On each side of a six-wheeled warehouse robot, two suspension arms are linked by a short shackle: two side plates and two of these pins. The shackle passes load from one arm to the other while they swing a few degrees over floor joints.

Requirements, measured from the pin's middle:
- Runs in a lined plain bush, bore 12, length 12, centred in a 12 mm thick arm.
- Holds a 4 mm side plate at each end, in a reamed 10 mm hole with a 0.5 mm chamfer on the inner side.
- The plates' inner faces stand 6.5 from the middle on both sides, and stay there without adjustment.
- Nothing may work loose or turn in the plates.
- Load up to 1.3 kN across the pin, reversing rarely; small, endless swinging; dust, no greasing.
- 800 a year.

A pin that must both run in a bush and hold two plates at a fixed distance wants a step. The middle is 11.96 mm in diameter, 0.04 under the bush's bore, and 13 mm long. Its shoulders stop the plates, so the arm keeps half a millimetre of play a side and no spacer is needed.

The ends are 10.03 mm: 0.03 mm of interference in the plates' holes holds them without clips or nuts. They are 4 mm long, flush with the plates, and taper slightly at the tip to start the press.

Strength isn't the issue. 1.3 kN over two sections of 10 mm gives 8 MPa in shear. Wear is, so I choose heat-treated 42CrMo4 with a hardened, ground journal. All steps are round, so the pin is turned from bar and parted off. It is the same from both ends and can't be fitted the wrong way.

The model, in FreeCAD:

```python
"""Shackle pin."""

import FreeCAD as App
import Part
from FreeCAD import Vector

SHACKLE_T = 4
SHACKLE_GAP = 13
SHACKLE_SEAT = 10
PIN_PRESS = 0.03
SHACKLE_BUSH = (12, 14, 12)  # ISO 3547 plain bush: bore, seat, length
RUNNING = 0.04
LEAD_IN = 0.5


def turned(profile):
    """Half a section (radius, z), revolved about z."""
    points = [Vector(r, 0, z) for r, z in profile]
    half = Part.Face(Part.makePolygon(points + points[:1]))
    return half.revolve(Vector(0, 0, 0), Vector(0, 0, 1), 360)


def shackle_pin_profile():
    """One half, from the middle outward."""
    journal, seat, shoulder = (SHACKLE_BUSH[0] - RUNNING) / 2, (SHACKLE_SEAT + PIN_PRESS) / 2, SHACKLE_GAP / 2
    end = shoulder + SHACKLE_T
    return [(journal, shoulder - 0.2), (journal - 0.2, shoulder), (seat, shoulder), (seat, end - LEAD_IN), (seat - 0.3, end), (0, end)]


upper = shackle_pin_profile()
lower = [(r, -z) for r, z in upper]
pin = turned(upper[::-1] + lower)

result = pin
Part.show(result)
```
